This is the body of a 400 W servo motor, between its two brackets. Lengths run from its front end; +y is up.

- Grip and centre a steel stator ring, 54.08 mm across, from 8.8 to 60.8 mm. It passes on 3.82 N m and heats the frame to about 90 °C.
- Take the brackets' spigots: 52.98 mm across and 1.6 mm long in front, 53.98 mm and 2.5 mm at the rear end, 79 mm.
- Let four M3 tie screws through at (−14.8, 25.7) and its quarter turns.
- Hold four M3 cover screws, 6.5 mm deep in the rear end, at (15, 26) and its quarter turns.
- On top: a 7 mm lead hole at 69.3 mm, and M2.5 threads at x = ±7.8, at 54.7 and 75.7 mm.
- Stay within 60 mm square, and leave a 10 mm driver path along each mounting screw, on a 70 mm circle at the corners.
- 50,000 a year.

The section is the same from end to end, so I extrude it in 6063-T6, saw it, and bore it. A casting's draft would eat into a wall that has little to spare: 3 mm at the flats and 2.5 mm at the corners, where 5.5 mm reliefs clear the driver.

The rear bore is 54 mm, so the ring is gripped by 0.08 mm. That puts up to 0.08 / 54 × 69,000 = 102 MPa of mean hoop stress in the wall. At 200 °C the bore grows 0.22 mm, and the frame drops over the ring with 0.14 mm to spare.

The front bore is 53 mm, which fits the front spigot and leaves a 0.5 mm shoulder at 8.8 mm to stop the stack. A shallow relief behind the shoulder lets the stack sit flat.

The 3.3 mm tie holes lie in the thick lobes beside the corners, and still leave only 1 mm to the bore. The cover screws use the other four lobes.

CAD program (build123d, mm):

```python
"""Frame."""

import math
from build123d import *

SQUARE = 60
BOLT_CIRCLE = 70
RELIEF_R = 5.5
EDGE_R = 1.5
FRAME_AT = 11.5
REAR_AT = 90.5
FRAME_L = REAR_AT - FRAME_AT
LEAD_IN = 0.4
FRONT_BORE = 53
SEAT_RELIEF, SEAT_RELIEF_L = 0.2, 1.2  # at the stator's shoulder, so that the stack sits flat on it
TIE_X, TIE_Y = 14.8, 25.7  # tie screws in four lobes of the section
COVER_X, COVER_Y = 15, 26  # cover screws in the other four
TIE_HOLE = 3.3
TAP_DRILL = {2: 1.6, 2.5: 2.05, 3: 2.5, 5: 4.2}
DRILL_POINT = 140
STATOR_D = 54
STACK_AT = 20.3
COVER_THREAD, COVER_DRILLED = 8.5, 10
BASE_AT = 63.2
BASE_L = 27
BASE_SCREWS = (15.6, 21)
BASE_MID = BASE_AT + BASE_L / 2
WIRE_HOLE_D = 7
WIRE_HOLE_AT = 80.8


def tan(degrees):
    return math.tan(math.radians(degrees))


def polar(radius, degrees):
    return radius * math.cos(math.radians(degrees)), radius * math.sin(math.radians(degrees))


def pinwheel(x, y):
    return [(x, y), (-y, x), (-x, -y), (y, -x)]


def corners(across, along):
    return [(i * across / 2, j * along / 2) for j in (-1, 1) for i in (-1, 1)]


TIES, COVER_SCREWS = pinwheel(-TIE_X, TIE_Y), pinwheel(COVER_X, COVER_Y)


def outline(points):
    """A closed face through (x, y) or (x, y, corner radius)."""
    with BuildSketch() as face:
        with BuildLine():
            Polyline([p[:2] for p in points], close=True)
        make_face()
        for x, y, radius in (p for p in points if len(p) == 3):
            fillet(face.vertices().sort_by_distance((x, y, 0))[0], radius)
    return face.sketch


def turned(points):
    """A body of revolution about z through (r, z) or (r, z, corner radius)."""
    with BuildPart() as body:
        with BuildSketch(Plane.XZ):
            add(outline(points))
        revolve(axis=Axis.Z)
    return body.part


def tapped_hole(size, thread, drilled):
    """The room of a countersunk, tapped blind hole that runs from z = 0 toward -z."""
    r, core = size / 2, TAP_DRILL[size] / 2
    return turned([(0, 0), (r + 0.2, 0), (r, -0.2), (r, -thread), (core, -thread), (core, -drilled), (0, -drilled - core / tan(DRILL_POINT / 2))])


def body_section(inset=0.0, edge=EDGE_R):
    """The square with its corners relieved for the mounting screws."""
    half, radius = SQUARE / 2 - inset, RELIEF_R + inset
    flat = polar(BOLT_CIRCLE / 2, 45)[0] - radius
    lobes = zip(pinwheel(half, flat), pinwheel(flat, flat), pinwheel(flat, half))
    return outline([p for a, b, c in lobes for p in ((*a, edge), (*b, radius), (*c, edge))])


front, rear, c, shoulder = FRONT_BORE / 2, STATOR_D / 2, LEAD_IN, STACK_AT - FRAME_AT
with BuildPart() as frame:
    with BuildSketch():
        add(body_section())
        with Locations(TIES):
            Circle(TIE_HOLE / 2, mode=Mode.SUBTRACT)
    extrude(amount=FRAME_L)
    add(turned([(0, 0), (front + c, 0), (front, c), (front, shoulder), (rear + SEAT_RELIEF, shoulder), (rear + SEAT_RELIEF, shoulder + SEAT_RELIEF_L / 2),
                (rear, shoulder + SEAT_RELIEF_L), (rear, FRAME_L - c), (rear + c, FRAME_L), (0, FRAME_L)]), mode=Mode.SUBTRACT)
    with Locations([(x, y, FRAME_L) for x, y in COVER_SCREWS]):
        add(tapped_hole(3, COVER_THREAD, COVER_DRILLED), mode=Mode.SUBTRACT)
    with BuildSketch(Plane.XZ.offset(-SQUARE / 2)):
        with Locations((0, WIRE_HOLE_AT - FRAME_AT)):
            Circle(WIRE_HOLE_D / 2)
        with Locations((0, BASE_MID - FRAME_AT)), Locations(corners(*BASE_SCREWS)):
            Circle(2.5 / 2)
    extrude(amount=SQUARE / 4, mode=Mode.SUBTRACT)

result = frame.part
```
